This cap closes one end of a 16 mm air cylinder, mounts it, and brakes the piston on trapped air. z = 0 is its face toward the barrel, the barrel at -z.

- Barrel: starts at -0.2, socket 17 to -3.5, 20 degree cone to the 16 bore; its last 1.2 can be rolled in to 15.4. O-ring 14 × 1.
- Piston: a 13 mm rubber ring lands at z = -8. Ahead of it goes a 5 mm nose, 12 long, to be sealed over the last 9.
- Floating nose seal: 8.4 across, 2.2 high, needs 0.4 of float.
- Needle, from its 1.2 seat: M3 at 2.4 to 4.4, head 3.92 at 5.3 to 7.6 with an O-ring 2.3 × 1, boss 3.2 to 8.9. It opens 1.5 turns and mustn't come out.
- Bracket: 5 mm plate, M10 × 1, nut 4 thick. Air: M5.

Proof 1.2 MPa, 241 N outward. 6,000 a year.

Nearly every feature is round or drilled, so I turn the cap from 6061-T6 bar, mill and drill it, and anodise it. The body is 22 across and 10 long, with four flats at 20 for a spanner, so that nut torque stays out of the barrel joint. The stud is 10 long, for 9 of plate and nut.

A 17.05 collar presses into the socket, and a cone behind it takes the rolled rim. The O-ring groove lies ahead, in the plain bore.

The nose seal floats in a 9 × 2.6 groove behind the mouth. Trapped air leaves by a 1.3 bypass to the needle, through its seat, and by a slanted 1.5 vent into the central chamber, which the M5 port meets. A 2 × 0.6 channel across the spigot's face keeps these ways open under the rubber ring.

The needle lies 7.1 beside the axis. After it goes in, the bore's edge is staked to 3.5, which passes the boss and stops the head.

The model, in CadQuery:

```python
"""End cap."""

from math import atan2, degrees, hypot, radians, sin, tan
import cadquery as cq

BORE = 16
RUNNING_PLAY = 0.08
PRESS_GRIP = 0.05
EDGE = 0.3
DRILL_POINT = 118
TAP_LEAD = 2.5
GLAND_WIDTH, GLAND_DEPTH = 1.3, 0.8  # 20% squeeze
SEAM = 0.2  # between the tube's rim and the cap's face
RIM_L, RIM_DEPTH = 1.2, 0.8
SOCKET_D, SOCKET_Z, LEAD_ANGLE = 17, -3.5, 20  # z from the cap's face
LEAD_L = (SOCKET_D - BORE) / 2 / tan(radians(LEAD_ANGLE))
COLLAR_D, COLLAR_Z = SOCKET_D + PRESS_GRIP, -SEAM - RIM_L  # knurled
RIM_ROOT_D = SOCKET_D - 2 * RIM_DEPTH
CAP_D, CAP_FLATS, CAP_L = 22, 20, 10  # a spanner holds the flats while the nut is tightened
STUD_THREAD = 10
STUD_L = 10
STUD_CHAMFER = 0.7
STUD_RELIEF_D, STUD_RELIEF_W = 8.6, 1.1
PORT_THREAD, PORT_PITCH, PORT_DEPTH = 5, 0.8, 4.5  # ISO 261 M5, full thread for a push-in fitting's stud of 4
PORT_FROM_SHOULDER, PORT_SINK_D = 5.5, 5.6
PORT_Z = CAP_L - PORT_FROM_SHOULDER
PORT_TAP_DEPTH = PORT_DEPTH + TAP_LEAD * PORT_PITCH
PORT_DRILL_DEPTH = 8.5  # right into the chamber
SPIGOT_D, SPIGOT_L = BORE - RUNNING_PLAY, 8
SPIGOT_GLAND_Z = -6.8
CHAMBER_D, CHAMBER_DEPTH, THROAT_D = 5.5, 15, 6.5
MOUTH_D, MOUTH_L = 7.1, 1.2
CUSHION_GROOVE_D, CUSHION_GROOVE_W = 9, 2.6
CHANNEL_W, CHANNEL_DEPTH = 2, 0.6  # across the spigot's face: joins mouth, bypass and bore while the bumper lies on it
NEEDLE_Y, NEEDLE_Z, NEEDLE_MOUTH_D = 7.1, 3.5, 4.5
NEEDLE_BORE, NEEDLE_FLOOR_X, SEAT_X, SEAT_D = 4, 1.5, -3.5, 1.2
NEEDLE_THREAD, NEEDLE_PITCH = 3, 0.5  # ISO 261 M3
NEEDLE_THREAD_Z = 2.4
NEEDLE_BOSS_Z = 7.6
NEEDLE_TRAVEL = 540
NEEDLE_TAP_X = SEAT_X + NEEDLE_THREAD_Z - TAP_LEAD * NEEDLE_PITCH  # the shut needle is still in full thread
STAKE_LIP_D, STAKE_LIP_T = 3.5, 0.25
STAKE_X = SEAT_X + NEEDLE_BOSS_Z + NEEDLE_PITCH * NEEDLE_TRAVEL / 360
BYPASS_D, BYPASS_X, BYPASS_Y, BYPASS_SLANT, BYPASS_DEPTH = 1.3, -1.8, 5.5, 4, 10.3
VENT_D, VENT_X, VENT_SLANT = 1.5, -5.4, 44  # drilled through the chamber's mouth, within 14 diameters of the chuck
VENT_R, STEP_L = (CHAMBER_D + THROAT_D) / 4, (THROAT_D - CHAMBER_D) / 2
VENT_REACH = hypot(VENT_X, NEEDLE_Y) - VENT_R
VENT_Z, VENT_DEPTH = NEEDLE_Z - VENT_REACH / tan(radians(VENT_SLANT)), VENT_REACH / sin(radians(VENT_SLANT))


def point_length(d):
    """Length of a twist drill's point."""
    return d / 2 / tan(radians(DRILL_POINT / 2))


def turned(*steps):
    """A solid turned about the z axis, through each (diameter, z)."""
    profile = cq.Workplane("XZ").polyline([(d / 2, z) for d, z in steps]).close()
    return profile.revolve(360, (0, 0), (0, 1)).val()


def drilling(d, depth):
    """A blind hole with the drill's point, sunk from the origin."""
    return turned((0, d), (d, d), (d, -depth), (0, -depth - point_length(d)))


PORT_MOUTH = cq.Location((CAP_FLATS / 2, 0, PORT_Z), (0, 90, 0))
NEEDLE_AXIS = cq.Location((0, NEEDLE_Y, NEEDLE_Z), (0, 90, 0))  # z points out along the needle
BYPASS_MOUTH = cq.Location((BYPASS_X, BYPASS_Y, CHANNEL_DEPTH - SPIGOT_L), (180 - BYPASS_SLANT, 0, 0))
VENT_MOUTH = cq.Location((0, 0, 0), (0, 0, degrees(atan2(NEEDLE_Y, VENT_X)))) * cq.Location(
    (VENT_R, 0, VENT_Z), (0, VENT_SLANT - 180, 0)
)

cap = (
    cq.Workplane("XY")
    .circle(CAP_D / 2)
    .extrude(CAP_L)
    .intersect(cq.Workplane("XY").box(CAP_FLATS, CAP_FLATS, CAP_L, centered=(True, True, False)))
    .edges("not |Z")
    .chamfer(EDGE)
)

# Mounting stud
stud = turned(
    (0, CAP_L),
    (STUD_RELIEF_D, CAP_L),
    (STUD_RELIEF_D, CAP_L + STUD_RELIEF_W),
    (STUD_THREAD, CAP_L + STUD_RELIEF_W),
    (STUD_THREAD, CAP_L + STUD_L - STUD_CHAMFER),
    (STUD_THREAD - 2 * STUD_CHAMFER, CAP_L + STUD_L),
    (0, CAP_L + STUD_L),
)

# Spigot: the collar holds, and the O-ring ahead of it seals in the plain bore
spigot = turned(
    (0, -SPIGOT_L),
    (SPIGOT_D - 2 * EDGE, -SPIGOT_L),
    (SPIGOT_D, -SPIGOT_L + EDGE),
    (SPIGOT_D, SPIGOT_GLAND_Z),
    (BORE - 2 * GLAND_DEPTH, SPIGOT_GLAND_Z),
    (BORE - 2 * GLAND_DEPTH, SPIGOT_GLAND_Z + GLAND_WIDTH),
    (SPIGOT_D, SPIGOT_GLAND_Z + GLAND_WIDTH),
    (SPIGOT_D, SOCKET_Z - LEAD_L),
    (COLLAR_D, SOCKET_Z),
    (COLLAR_D, COLLAR_Z),
    (RIM_ROOT_D, -SEAM),
    (RIM_ROOT_D, 0),
    (0, 0),
)
channel = (
    cq.Workplane("XY")
    .box(CHANNEL_W, BORE, CHANNEL_DEPTH, centered=(True, True, False))
    .translate((BYPASS_X, 0, -SPIGOT_L))
)

# Cushion chamber, with the ring's groove behind its mouth
chamber = turned(
    (0, -SPIGOT_L),
    (MOUTH_D, -SPIGOT_L),
    (MOUTH_D, -SPIGOT_L + MOUTH_L),
    (CUSHION_GROOVE_D, -SPIGOT_L + MOUTH_L),
    (CUSHION_GROOVE_D, -SPIGOT_L + MOUTH_L + CUSHION_GROOVE_W),
    (THROAT_D, -SPIGOT_L + MOUTH_L + CUSHION_GROOVE_W),
    (THROAT_D, VENT_Z - STEP_L / 2),
    (CHAMBER_D, VENT_Z + STEP_L / 2),
    (CHAMBER_D, -SPIGOT_L + CHAMBER_DEPTH),
    (0, -SPIGOT_L + CHAMBER_DEPTH + point_length(CHAMBER_D)),
)

# Air port
port_drill_d = PORT_THREAD - PORT_PITCH
port = turned(
    (0, 0),
    (PORT_SINK_D, 0),
    (PORT_THREAD, -(PORT_SINK_D - PORT_THREAD) / 2),
    (PORT_THREAD, -PORT_TAP_DEPTH),
    (port_drill_d, -PORT_TAP_DEPTH),
    (port_drill_d, -PORT_DRILL_DEPTH),
    (0, -PORT_DRILL_DEPTH - point_length(port_drill_d)),
)

# Needle bore and seat, with the lip staked over the needle
needle_drill_d = NEEDLE_THREAD - NEEDLE_PITCH
seat_cone = point_length(needle_drill_d - SEAT_D)
needle_bore = turned(
    (0, VENT_X - point_length(SEAT_D)),
    (SEAT_D, VENT_X),
    (SEAT_D, SEAT_X),
    (needle_drill_d, SEAT_X + seat_cone),
    (needle_drill_d, NEEDLE_TAP_X),
    (NEEDLE_THREAD, NEEDLE_TAP_X),
    (NEEDLE_THREAD, NEEDLE_FLOOR_X),
    (NEEDLE_BORE, NEEDLE_FLOOR_X),
    (NEEDLE_BORE, STAKE_X),
    (STAKE_LIP_D, STAKE_X),
    (STAKE_LIP_D, STAKE_X + STAKE_LIP_T),
    (NEEDLE_MOUTH_D, STAKE_X + STAKE_LIP_T),
    (NEEDLE_MOUTH_D, CAP_D / 2),
    (0, CAP_D / 2),
)

result = (
    cap.union(stud)
    .union(spigot)
    .cut(channel)
    .cut(chamber)
    .cut(port.moved(PORT_MOUTH))
    .cut(needle_bore.moved(NEEDLE_AXIS))
    # Bypass and vent
    .cut(drilling(BYPASS_D, BYPASS_DEPTH).moved(BYPASS_MOUTH))
    .cut(drilling(VENT_D, VENT_DEPTH).moved(VENT_MOUTH))
)
```
